- A red mark on the face of a mower's drive wheel that catches the light and shows that the wheel turns.
- Two on each wheel, 120,000 a year.
- It lies in a flat pocket of 17.2 x 6.2 mm with 2.1 mm corners, 0.7 mm deep, in an ASA cover.
- Datum: the pocket's floor. Grass and twigs brush past, so it may stand no more than 1 mm above the cover and mustn't offer them a sharp edge.
- Sun, rain and hosing for years; the colour has to last.

Colour and gloss in sunlight are the whole job, so the mark is moulded in red acrylic and needs no paint. It measures 17 x 6 mm with 2 mm corners, which leaves 0.1 mm all round in the pocket for the adhesive.

At 1.3 mm thick it stands 0.6 mm above the cover. A 0.5 mm chamfer runs round the top edge, so nearly all of the part that stands proud is sloped; grass slides over it, and the slope catches light from the side. The back is plain and flat, to bond over its full area. The mould parts at that back face, and the gate is at one end, low enough for the pocket to hide it.

The part in OpenSCAD (millimetres):

```openscad
// Reflector.

$fn = 96;

REFLECTOR = [17, 6];
height = 1.3;
corner_r = 2;
edge_chamfer = 0.5;

// A plate with rounded corners and a chamfer around its top face.
module oblong(length, width, r, h, c) {
    hull()
        for (a = [-1, 1], b = [-1, 1])
            translate([a * (length / 2 - r), b * (width / 2 - r), 0]) {
                cylinder(h = h - c, r = r);
                cylinder(h = h, r = r - c);
            }
}

oblong(REFLECTOR[0], REFLECTOR[1], corner_r, height, edge_chamfer);
```
